An oil cooler with a fan sits under a sloping hood and breathes through a vent of 214 mm down the slope by 152 mm across; this part covers the vent, letting air through and keeping fingers and leaves out. The fan starts 49 mm under the hood's outer face, behind the cooler's core. Counted from the vent's centre, four M6 threads in the cooler lie 123 mm up and down the slope and 78 mm to each side, behind the 4 mm hood sheet, and the flat of the hood reaches 143 mm up, 162 mm down and 96 mm to each side. It lives outdoors in rain and dust, and ten are needed a year.

Air flow and finger safety pull against each other here, and slots settle it. Sixty slots, each 7 mm wide and 49.5 mm long, stand in four rows of fifteen. They open about 62 % of the vent, and through 7 mm a finger gets no further than about 20 mm, well short of the fan.

Between neighbouring slots 3 mm of steel remains, and 4 mm between the rows. That is enough for a flat 2 mm sheet held at four corners.

The plate is 274 x 176 mm, so it overlaps the vent all round and reaches the screws. Their 6.6 mm holes let the same four screws clamp grille, hood and cooler together.

It is laser-cut S355, powder coated after cutting so that the slot edges are covered too.

CAD program (FreeCAD, mm):

```python
"""Hood grille.

x runs down the slope and z out of the hood; the origin lies on the hood's outer face, 149 mm up the slope from the vent's centre.
"""

import FreeCAD as App
import Part
from FreeCAD import Vector

SIDES = (-1, 1)  # right, left
CLEAR = {3: 3.4, 5: 5.5, 6: 6.6, 8: 9, 10: 11, 12: 13.5, 14: 15.5}  # clearance holes, ISO 273 medium
GRILLE_ENDS, GRILLE_HALF, GRILLE_T, GRILLE_SLOT, GRILLE_PITCH, GRILLE_ROWS = (12, 286), 88, 2, 7, 10, 4
VENT_ENDS, VENT_HALF, GRILLE_SCREWS = (42, 256), 76, [(x, s * 78) for x in (26, 272) for s in SIDES]


def holes(d, points):
    return [Part.makeCylinder(d / 2, GRILLE_T + 2, Vector(x, y, -1)) for x, y in points]


def slot(x, y, length, width):
    """Cutter for a round-ended slot along x, centred on (x, y)."""
    r = width / 2
    x0, x1 = x - length / 2 + r, x + length / 2 - r
    a, b = Vector(x0, y - r, -1), Vector(x1, y - r, -1)
    c, d = Vector(x1, y + r, -1), Vector(x0, y + r, -1)
    wire = Part.Wire([
        Part.LineSegment(a, b).toShape(),
        Part.Arc(b, Vector(x1 + r, y, -1), c).toShape(),
        Part.LineSegment(c, d).toShape(),
        Part.Arc(d, Vector(x0 - r, y, -1), a).toShape(),
    ])
    return Part.Face(wire).extrude(Vector(0, 0, GRILLE_T + 2))


row = (VENT_ENDS[1] - VENT_ENDS[0]) / GRILLE_ROWS
columns = 2 * VENT_HALF // GRILLE_PITCH

grille = Part.makeBox(GRILLE_ENDS[1] - GRILLE_ENDS[0], 2 * GRILLE_HALF, GRILLE_T, Vector(GRILLE_ENDS[0], -GRILLE_HALF, 0))
grille = grille.makeFillet(8, [e for e in grille.Edges if e.BoundBox.ZLength > GRILLE_T / 2])

slots = [
    slot(VENT_ENDS[0] + (i + 0.5) * row, (j - (columns - 1) / 2) * GRILLE_PITCH, row - 4, GRILLE_SLOT)
    for i in range(GRILLE_ROWS)
    for j in range(columns)
]
grille = grille.cut(slots + holes(CLEAR[6], GRILLE_SCREWS))

result = grille
Part.show(result)
```
